Top and bottom members are needed for a wide, low access door at the back of a packing machine. One piece should serve in both places; that makes 60 a year.

The uprights are 30 mm square slotted profile and stand 1,330 mm apart, face to face. An M6 x 35 screw comes through each upright on the rail's axis and reaches 14.5 mm into the rail.

The door's 6 mm clear pane sits between the members, needs 8 mm of hold and weighs 6.2 kg. The bottom member carries it and may sag 2 mm.

A magnetic catch holds the door at the top. Its 2 mm strike plate lies on the inner face, with two M5 screws at 1,244 and 1,268 mm from the hinge end.

The door is 30 mm thick at most, apart from its fittings. Damp air, wiped clean.

Slotted 30 mm profile in 6063-T6 continues the uprights' section, so the pane's groove runs round the whole frame and the corners need only one screw each.

The rail is sawn to 1,330 mm. Each end is tapped M6, 17 mm deep, in the solid core, enough for the 14.5 mm that the screw brings.

As the bottom member it carries 61 N of pane and about 16 N of its own weight. With a second moment of about 39,000 mm⁴ it sags 0.9 mm, under half of what is allowed.

The strike's two M5 holes go through the slot into the core, so no loose nuts are needed. They are drilled in every rail. In the bottom one they stay empty, which costs less than keeping two versions. Anodising follows the drilling and tapping.

A plain sawn bar could be joined neither to the uprights nor to the strike. So each rail has four holes: an M6 hole on the axis at each end, tapped 17 mm deep, and two M5 holes from the inner face, tapped through the 11 mm core at 1,244 and 1,268 mm from the hinge end.

The model, in CadQuery:

```python
"""Rear door rail, with its tapped holes for the uprights and the strike. Z = 0 is the hinge end, and -Y the door's inner face."""

import cadquery as cq

PROFILE = 30
PROFILE_SLOT = 6.2
PROFILE_CORE = 11
REAR_DOOR_W = 1390


def tap_drill(d, depth, pitch):
    """Diameter and depth of the drilled hole under a thread."""
    return round(d - pitch + 0.01, 1), depth + 2 * pitch


T_SLOT = [(PROFILE / 2, PROFILE_SLOT / 2), (13, PROFILE_SLOT / 2), (13, 8), (10, 8), (PROFILE_CORE / 2, 3.5)]
PROFILE_FACE = [(PROFILE / 2, -14), *[(x, -y) for x, y in T_SLOT], *T_SLOT[::-1], (PROFILE / 2, 14)]
outline = [(x * c - y * s, x * s + y * c) for c, s in ((1, 0), (0, 1), (-1, 0), (0, -1)) for x, y in PROFILE_FACE]
length = REAR_DOOR_W - 2 * PROFILE

bar = cq.Workplane("XY").polyline(outline).close().extrude(length)

# uprights
drill_d, drill_depth = tap_drill(6, 17, 1)
upright_hole = (
    cq.Workplane("XY").circle(6 / 2).extrude(17)
    .union(cq.Workplane("XY").circle(drill_d / 2).extrude(drill_depth))
)
bar = bar.cut(upright_hole).cut(upright_hole.mirror("XY", (0, 0, length / 2)))

# strike: through the core, which ends 20.5 from the inner face
strike_holes = (
    cq.Workplane("XZ", origin=(0, -PROFILE / 2, 0))
    .pushPoints([(0, z) for z in (1244, 1268)])
    .circle(5 / 2)
    .extrude(-21)
)
bar = bar.cut(strike_holes)

result = bar
```
